For eating from a pocket cutlery set we need 10,000 folding spoons a year, each taking 10 N across its bowl. From the pivot axis and the blank's underside, folded along +x, a knife lies beneath, with a guard rib 1.9 mm high and a cap 19.8 mm wide at x 85 that reaches 4.34 mm; the spoon's own cap, as wide, starts 2.1 mm up. It turns 180 degrees on a 5.46 mm bush, 1.34 mm long, between 16 mm washers. A spring pad presses in at y −5.3, knee at x −2.3, with a 58 degree ramp toward +x; a 2.48 mm post at (5.2, −5.74) stops it shut, the spring's end at x −6.12, beyond y −8.5, stops it open. Room is 110 mm long, 33 wide and 13 high; it is washed by hand.

The far cap decides the side view. I turn the bowl's hollow side down over it and put the rim at 4.8 mm, 0.46 above the cap. The neck stays flat under the spoon's own cap, then cranks up at once to clear the guard rib.

The bowl is 46 x 28.6 mm and about 5 deep, shallow enough to press from 1.5 mm sheet in one piece with the shank. A 3 mm blend joins them. Overall it reaches 98.6 mm from the pivot.

10 N at the bowl's tip bends the 9 mm neck with about 250 MPa. 420 stainless at about 48 HRC takes that easily, and its hardness protects the cams on the tang.

A flat 4.5 mm from the axis meets the stop post; a notch receives the pad's ramp, and a spur's shoulder meets the spring's end. The tang is ground to 1.3 mm after hardening, since play there is magnified at the bowl.

The part in FreeCAD (millimetres):

```python
"""Spoon."""

import FreeCAD as App
import Part
from FreeCAD import Vector
from math import cos, hypot, pi, radians, sin, tan

PLATE_T = 3
BORE = 5.5
WASHER_T = 0.7
TOOL_T, TOOL_EDGE, SQUARE_R = 1.5, 0.4, 8.8  # within SQUARE_R the edges stay square, for the spring to bear on
TANG_T = 1.3  # within SQUARE_R both faces are ground to this, where the washers bear
TANG_R, TANG_FLAT = 6.3, 4.5
SHUT_CAM, OPEN_CAM = 32, 15  # degrees outboard of the pivot, as each meets the pad
SHUT_LEAD, OPEN_LEAD = 6, 22  # each cam stands so many degrees past the tail's end, and the open one rises above it
CAM_R, WAIST_X, NOTCH_X = 0.7, 0.5, 2.4  # the open cam is the wall of a notch, into which the pad drops
SHOULDER = 6.2  # open stop: it meets the spring's end
NECK_X, FLARE_X, FLARE_Y = 10.3, 7.6, 5.7
NECK_W, SHANK_W, SPUR_X, SPUR_Y = 9, 9.6, 13.2, 11.3
SPOON_L, BOWL_W, BOWL_L = 98.6, 28.6, 46
RIM_Z, BOWL_DEPTH, BOWL_BLEND = 4.8, 5.3, 3  # the rim clears the knife's cap
SPOON_SIDE = [(10.5, 0, 3.75), (13, 2.7, 2.25), (42, RIM_Z, 20), (SPOON_L + 5, RIM_Z, 0)]  # the crank clears the guard
TANG_SUNK = (TOOL_T - TANG_T) / 2
TOOL_Z = PLATE_T + WASHER_T - TANG_SUNK
MID = TOOL_Z + RIM_Z + BOWL_DEPTH + TOOL_T  # height of the outline's block, enough to pass the bowl's top
BOWL_X = SPOON_L - BOWL_L / 2


def flipped(corners):
    return [(x, -y, r) for x, y, r in reversed(corners)]


def on_tail(angle, lead, radius):
    """A corner at this angle round the pivot, on a line that touches the tang's tail lead degrees away."""
    reach = TANG_R / cos(radians(lead))
    return reach * cos(radians(angle)), reach * sin(radians(angle)), radius


TAIL_FROM, TAIL_TO = 90 + SHUT_CAM + SHUT_LEAD, 270 + OPEN_CAM - OPEN_LEAD
TAIL = [on_tail(90 + SHUT_CAM, SHUT_LEAD, CAM_R), on_tail((TAIL_FROM + TAIL_TO) / 2, (TAIL_TO - TAIL_FROM) / 2, TANG_R),
        on_tail(270 + OPEN_CAM, OPEN_LEAD, CAM_R)]
TANG = [(FLARE_X, FLARE_Y, 0.8), (FLARE_X - 1, TANG_FLAT, 0.8), (WAIST_X, TANG_FLAT, 5), *TAIL, (NOTCH_X, -TANG_FLAT, 0.8), (SHOULDER, -TANG_FLAT, 0.8)]
NECK = [(NECK_X, NECK_W / 2, 6), *TANG, (SHOULDER, -SPUR_Y, 1.1), (SPUR_X, -NECK_W / 2, 5)]


def outline(corners):
    """The closed polygon with each corner rounded to its own radius."""
    points = [Vector(x, y, 0) for x, y, _ in corners]
    rounds = []
    for i, (_, _, r) in enumerate(corners):
        corner = points[i]
        if not r:
            rounds.append((corner, None, corner))
            continue
        back = (points[i - 1] - corner).normalize()
        ahead = (points[(i + 1) % len(points)] - corner).normalize()
        half = back.getAngle(ahead) / 2
        reach = r / tan(half)
        middle = corner + (back + ahead).normalize() * (r / sin(half) - r)
        rounds.append((corner + back * reach, middle, corner + ahead * reach))
    edges = []
    for i, (start, middle, end) in enumerate(rounds):
        edges.append(Part.LineSegment(rounds[i - 1][2], start).toShape())
        if middle is not None:
            edges.append(Part.Arc(start, middle, end).toShape())
    return Part.Wire(edges)


def cranked(side, lift):
    """All that lies below a cranked tool's underside (lift 0) or its top (lift TOOL_T)."""
    wire = outline([(-2 * TANG_R, -10, 0), (side[-1][0], -10, 0), *reversed(side), (-2 * TANG_R, 0, 0)])
    if lift:
        wire = wire.makeOffset2D(lift)
    half_w = BOWL_W / 2 + 6
    face = Part.Face(wire).rotated(Vector(0, 0, 0), Vector(1, 0, 0), 90).translated(Vector(0, half_w, 0))
    return face.extrude(Vector(0, -2 * half_w, 0))


def spoon_form(lift):
    """The crank with the bowl on it: the cap of an ellipsoid, blended into the sheet."""
    half_w = BOWL_W / 2 + 0.2
    across = (half_w**2 + BOWL_DEPTH**2) / (2 * BOWL_DEPTH)
    along = across * BOWL_L / BOWL_W
    a, b = along - TOOL_T + lift, across - TOOL_T + lift
    above = Part.makeBox(2 * BOWL_L, 2 * BOWL_L, BOWL_L, Vector(BOWL_X - BOWL_L, -BOWL_L, RIM_Z - 1))
    centre = Vector(BOWL_X, 0, RIM_Z + BOWL_DEPTH + TOOL_T - across)
    arc = Part.ArcOfEllipse(Part.Ellipse(centre, a, b), pi, 2 * pi).toShape()
    axis = Part.LineSegment(centre + Vector(a, 0, 0), centre - Vector(a, 0, 0)).toShape()
    bowl = Part.Face(Part.Wire([arc, axis])).revolve(centre, Vector(-1, 0, 0), 180).common(above)
    # the line where the bowl leaves the flat of the sheet
    foot = App.BoundBox(
        BOWL_X - BOWL_L / 2 - 1, -BOWL_W / 2 - 1, RIM_Z + lift - 0.1,
        BOWL_X + BOWL_L / 2 + 1, BOWL_W / 2 + 1, RIM_Z + lift + 0.1,
    )
    form = cranked(SPOON_SIDE, lift).fuse(bowl)
    return form.makeFillet(BOWL_BLEND + TOOL_T - lift, [e for e in form.Edges if foot.isInside(e.CenterOfMass)])


def bowl_round(x, y, radius):
    """The arc from the shank's edge, which starts at this neck corner, to the bowl's ellipse.

    Gives its end on the shank, its middle, its end on the bowl, and the ellipse's parameter there in radians,
    all for the +y side.
    """
    a, b = BOWL_L / 2, BOWL_W / 2
    dx, dy = BOWL_X - x, SHANK_W / 2 - y
    nx, ny = -dy / hypot(dx, dy), dx / hypot(dx, dy)
    low, high = pi / 2, pi
    for _ in range(60):
        t = (low + high) / 2
        px, py = BOWL_X + a * cos(t), b * sin(t)
        size = hypot(b * cos(t), a * sin(t))
        mx, my = b * cos(t) / size, a * sin(t) / size
        cx, cy = px + radius * mx, py + radius * my
        if (cx - x) * nx + (cy - y) * ny > radius:
            low = t
        else:
            high = t
    reach = radius / hypot(nx + mx, ny + my)
    on_shank = Vector(cx - radius * nx, cy - radius * ny, 0)
    middle = Vector(cx - reach * (nx + mx), cy - reach * (ny + my), 0)
    return on_shank, middle, Vector(px, py, 0), t


def spoon_plan():
    """The spoon's outline, as a block from below the tang to above the bowl."""
    neck = flipped(NECK)
    shank_up, middle_up, bowl_up, angle_up = bowl_round(neck[0][0], neck[0][1], 6)
    shank_low, middle_low, bowl_low, angle_low = bowl_round(neck[-1][0], -neck[-1][1], 6)
    shank_low, middle_low, bowl_low = [Vector(p.x, -p.y, 0) for p in (shank_low, middle_low, bowl_low)]
    shank = Part.Face(outline([(shank_up.x, shank_up.y, 0), *neck, (shank_low.x, shank_low.y, 0)]))
    ellipse = Part.Ellipse(Vector(BOWL_X, 0, 0), BOWL_L / 2, BOWL_W / 2)
    curves = [
        Part.Arc(shank_low, middle_low, bowl_low),
        Part.ArcOfEllipse(ellipse, 2 * pi - angle_low, 2 * pi),
        Part.ArcOfEllipse(ellipse, 0, angle_up),
        Part.Arc(bowl_up, middle_up, shank_up),
        Part.LineSegment(shank_up, shank_low),
    ]
    bowl = Part.Face(Part.Wire([c.toShape() for c in curves]))
    up = Vector(0, 0, MID)
    return shank.extrude(up).fuse(bowl.extrude(up)).removeSplitter().translated(Vector(0, 0, -1))


def pivot_seat():
    """What is taken from a tang: the bore, and a shallow round on each face for a washer."""
    seat = Part.makeCylinder(BORE / 2, TOOL_T)
    for z in (0, TOOL_T):
        seat = seat.fuse(Part.makeCylinder(SQUARE_R, 2 * TANG_SUNK, Vector(0, 0, z - TANG_SUNK)))
    return seat


def is_wall(face):
    u0, u1, v0, v1 = face.ParameterRange
    return abs(face.normalAt((u0 + u1) / 2, (v0 + v1) / 2).z) < 0.01


def is_upright(edge):
    return abs(edge.tangentAt(edge.FirstParameter).z) > 0.999


def finished(blank):
    """A tool with its edges rounded, but for those of the tang, and its pivot hole."""
    hub = Part.makeCylinder(SQUARE_R, 4 * TOOL_T, Vector(0, 0, -2 * TOOL_T))
    # the edges where the cut walls of the sheet meet its two faces
    edges = [e for f in blank.Faces if is_wall(f) for e in f.Edges if not is_upright(e)]
    tool = blank.makeFillet(TOOL_EDGE, edges)
    return tool.cut(hub).fuse(blank.common(hub)).cut(pivot_seat()).removeSplitter()


plan = spoon_plan()
tool = spoon_form(TOOL_T).cut(spoon_form(0)).common(plan).removeSplitter()

result = finished(tool)
Part.show(result)
```
